- One of a pair of bars that pull the feet of two scissors along inside a lifting fork. Datum: x from the root slider's pin, positive towards the nut; z from the floor.
- Nut journal: a bush, 34 mm outside and 10 long, at x 36, z 42. Peak pull: 27.5 kN on this bar.
- Slider pins: 17 mm, pressed in, at x 0 and −478, z 23. Each scissor takes half the pull.
- Each slider is held by two M8 screws at z 33: x −21, −41, −437 and −457.
- A fixed 12 mm pin crosses at z 23 and travels from x −131 to −273; it must hold the bar down.
- Room: 13 mm between the sliders and the scissor arms, but only 11 beside a floor roller's fixed lug, 60 mm long and up to z 48, whose middle travels from x −59 to −201; fork floor at z 10; lugs come down to z 54 near x −132.
- 2,000 a year.

The pull enters at z 42 and leaves at z 23, so this is a long flat bar with a raised eye at one end. C45 plate, 10 mm thick, is laser cut, and its pin and bush seats are reamed.

- The eye leaves 10 mm of steel above the bush and 13.5 below: 27,500/(23.5 × 10) = 117 MPa. The hole for the root slider's pin is weaker: 23 × 10 mm remain, with 120 MPa of pull and some 57 of bending, as the pull runs 4 mm above their middle.
- The long part is 40 mm high, from z 11.5 to 51.5, which clears the floor and the lugs above it. It passes the floor roller's lug sideways: 10 mm of plate in 11 of room leave 1 mm.
- The offset pull tries to tip the bar. A slot 12.4 mm wide runs on the fixed pin and holds it down, with 2 mm to spare at each end of the travel.
- Beside the slot 27.6 mm of height remain, and half the pull gives 13,750/276 = 50 MPa. It runs 12 mm below their middle, which adds some 104 of bending: 154 MPa at the lower edge.
- The pin hole at x −478 is the weakest place. Half the pull runs 15 mm below the middle of its 23 × 10 mm, and gives 60 MPa of pull and some 191 of bending: 251 MPa at the lower edge, where normalised C45 yields at about 340.
- The M8 holes are countersunk on the outer face, so the heads lie flush where the scissor arms sweep past.

CAD program (FreeCAD, mm):

```python
"""Tie bar right."""

import math
import FreeCAD as App
import Part
from FreeCAD import Vector

PAD_T = 5
SPARE = 2
CLOSED_H, PARKED_H, RAISED_H = 90, 96, 330  # Euro pallet opening 100 high
BASE_FLOOR = 10
TOP_Z = PARKED_H - PAD_T
TOP_T = 5
ARM_L = 350
ROLLER_D = 26
LOW_Z, HIGH_Z = BASE_FLOOR + ROLLER_D / 2, TOP_Z - TOP_T - ROLLER_D / 2
ARM_ANGLE = math.degrees(math.asin((HIGH_Z - LOW_Z) / ARM_L))
SPAN = ARM_L * math.cos(math.radians(ARM_ANGLE))
PIVOT_X = (266, -212)
SLIDER_X = [x - SPAN for x in PIVOT_X]
PIN_SEAT = 17
LUG_PIN = 12
LEAD_IN = 0.5
TIE_Y, TIE_Z, TIE_SCREWS = (31, 41), (11.5, 51.5), [(21, 33), (41, 33)]
SLIDER_NOSE = 14
GIMBAL_X = 36
GIMBAL_SEAT = 34
GIMBAL_EYE = 27
SCREW_Z = 42
CLEAR = {3: 3.4, 4: 4.5, 5: 5.8, 6: 6.6, 8: 9, 10: 10.5}
SINK = 2.24  # ISO 10642 head over thread diameter
LEFT = Vector(0, 1, 0)
RIGHT = Vector(0, -1, 0)


def nut_travel(height):
    return SPAN - math.sqrt(ARM_L ** 2 - (HIGH_Z - LOW_Z + height - PARKED_H) ** 2)


NUT_RANGE = [nut_travel(CLOSED_H), nut_travel(RAISED_H)]


def rods(d, points, way, length):
    return [Part.makeCylinder(d / 2, length, p, way) for p in points]


def countersunk(m, points, way, depth):
    heads = [Part.makeCone(SINK * m / 2, m / 2, (SINK - 1) * m / 2, p, way) for p in points]
    return rods(CLEAR[m], points, way, depth) + heads


def seats(d, points, way, depth, lead_in=LEAD_IN):
    """Reamed through holes with a lead-in at each end."""
    ends = [(p, way) for p in points] + [(p + way * depth, way * -1) for p in points]
    cones = [Part.makeCone(d / 2 + lead_in, d / 2 - lead_in, 2 * lead_in, p, w) for p, w in ends]
    return rods(d, points, way, depth) + cones


def outline(*corners):
    """A polygon in (x, z); the third number at a corner is its radius."""
    points = [Vector(x, 0, z) for x, z, radius in corners]
    arcs = []
    for i, corner in enumerate(points):
        radius = corners[i][2]
        back = (points[i - 1] - corner).normalize()
        ahead = (points[(i + 1) % len(points)] - corner).normalize()
        half = back.getAngle(ahead) / 2
        reach = radius / math.tan(half)
        middle = corner + (back + ahead).normalize() * (radius / math.sin(half) - radius)
        arcs.append((corner + back * reach, middle, corner + ahead * reach))
    edges = []
    for arc, following in zip(arcs, arcs[1:] + arcs[:1]):
        edges.append(Part.Arc(*arc).toShape())
        edges.append(Part.LineSegment(arc[2], following[0]).toShape())
    return Part.Face(Part.Wire(edges))


def slot(start, end, width):
    start, end = Vector(start[0], 0, start[1]), Vector(end[0], 0, end[1])
    along = (end - start).normalize() * (width / 2)
    across = Vector(-along.z, 0, along.x)
    edges = [
        Part.LineSegment(start + across, end + across).toShape(),
        Part.Arc(end + across, end + along, end - across).toShape(),
        Part.LineSegment(end - across, start - across).toShape(),
        Part.Arc(start - across, start - along, start + across).toShape(),
    ]
    return Part.Face(Part.Wire(edges))


def make_tie_bar_left():
    """The root slider's trunnion is at x = 0."""
    length, t = PIVOT_X[0] - PIVOT_X[1], TIE_Y[1] - TIE_Y[0]
    keeper, tail, head, crest = PIVOT_X[1] - SLIDER_X[0], -length - SLIDER_NOSE, GIMBAL_X + GIMBAL_EYE, SCREW_Z + GIMBAL_EYE
    p = outline((tail, TIE_Z[0], 2), (head, TIE_Z[0], 8), (head, crest, 12), (GIMBAL_X - 14, crest, 12), (8, TIE_Z[1], 10), (tail, TIE_Z[1], 2)).extrude(LEFT * t)
    p = p.cut(slot((keeper - NUT_RANGE[0] + SPARE, LOW_Z), (keeper - NUT_RANGE[1] - SPARE, LOW_Z), LUG_PIN + 0.4).extrude(LEFT * t))  # the rear pivot pin holds it down
    p = p.cut(seats(PIN_SEAT, [Vector(0, t, LOW_Z), Vector(-length, t, LOW_Z)], RIGHT, t))
    p = p.cut(seats(GIMBAL_SEAT, [Vector(GIMBAL_X, t, SCREW_Z)], RIGHT, t))
    p = p.cut(countersunk(8, [Vector(u, t, z) for x, z in TIE_SCREWS for u in (-x, x - length)], RIGHT, t))
    return p.removeSplitter()


part = make_tie_bar_left()

result = part.mirror(Vector(0, 0, 0), Vector(0, 1, 0))
Part.show(result)
```
